- Holds a guide roller under a carriage and moves it sideways to take out play. At least 0.4 mm each way is needed, and the setting must stay put.
- Heights from the roller's lower face: roller 0 to 14 mm, bore 8 mm; a loose ring to 15.5 mm, bore 8.1, outside 12 mm; then the carriage, with a 6.1 mm hole up to 22.5 mm.
- Above that is a 16 mm well for an M6 lock nut, 7 mm high. A plate covers the well at 31 mm.
- The setting is turned from below while the nut is tightened from above.
- The roller tilts the axle with about 5 N m at the carriage.
- Indoors; two in a stage, 600 a year.

Adjustment calls for two centres in one piece: a journal for the roller and a stud for the carriage, 0.5 mm apart. Half a turn moves the roller by 1 mm across the rail, or 0.5 mm each way from the middle. It is turned on two centres from 42CrMo4 and nickel plated.

The journal is 7.98 mm and ends at 15.2 mm, 0.3 mm short of the carriage. So the nut clamps head, roller ring and spacer, and never the journal's shoulder.

That clamping resists the tilt. At 5 kN the 12 mm ring would open at about 11 N m, less 2.5 N m because the stud is off centre. That is still above 5 N m.

The M6 stud ends at 30.7 mm, through the nut and 0.3 mm under the plate. The head is 12 mm across and 2 mm high. Its 4 mm hexagon socket runs on into the journal to give the key 4 mm of depth.

The part in CadQuery (millimetres):

```python
"""Lower eccentric axle."""

from math import cos, radians
import cadquery as cq

PITCH = {3: 0.5, 4: 0.7, 5: 0.8, 6: 1.0, 8: 1.25}
EDGE = 0.3  # broken edges and the mouths of tapped holes
TIP_CHAMFER = 0.7  # on a turned thread, by its pitch
AXLE_SLIP = 0.02
THROW = 0.5
SPACER_T = 1.5
AXLE_HEAD_H = 2.0
AXLE_SHORT = 0.3

rod_z = 49.5

# Carriage
carriage_top = 73.5
roller_w = 14.0
axle_d, axle_head_d, axle_socket, stud = 8, 12.0, 4.0, 6

roller_z = rod_z - roller_w / 2
axle_l = carriage_top - AXLE_SHORT - roller_z
journal_l = roller_w + SPACER_T - AXLE_SHORT

# Head, journal and eccentric stud
axle = (
    cq.Workplane("XY", origin=(0, 0, -AXLE_HEAD_H))
    .circle(axle_head_d / 2)
    .extrude(AXLE_HEAD_H)
    .faces("<Z")
    .edges()
    .chamfer(EDGE)
    .faces(">Z")
    .workplane()
    .circle((axle_d - AXLE_SLIP) / 2)
    .extrude(journal_l)
    .faces(">Z")
    .workplane()
    .center(THROW, 0)
    .circle(stud / 2)
    .extrude(axle_l - journal_l)
    .faces(">Z")
    .edges()
    .chamfer(TIP_CHAMFER * PITCH[stud])
)

# Hex socket, with corners on the x axis, and its pilot bore
underside = cq.Workplane("XY", origin=(0, 0, -AXLE_HEAD_H))
hex_socket = underside.polygon(6, axle_socket / cos(radians(30))).extrude(axle_socket)
bore = cq.Workplane("XY", origin=(0, 0, -AXLE_HEAD_H)).circle(axle_socket / 2).extrude(axle_socket + 1)

result = axle.cut(hex_socket).cut(bore)
```
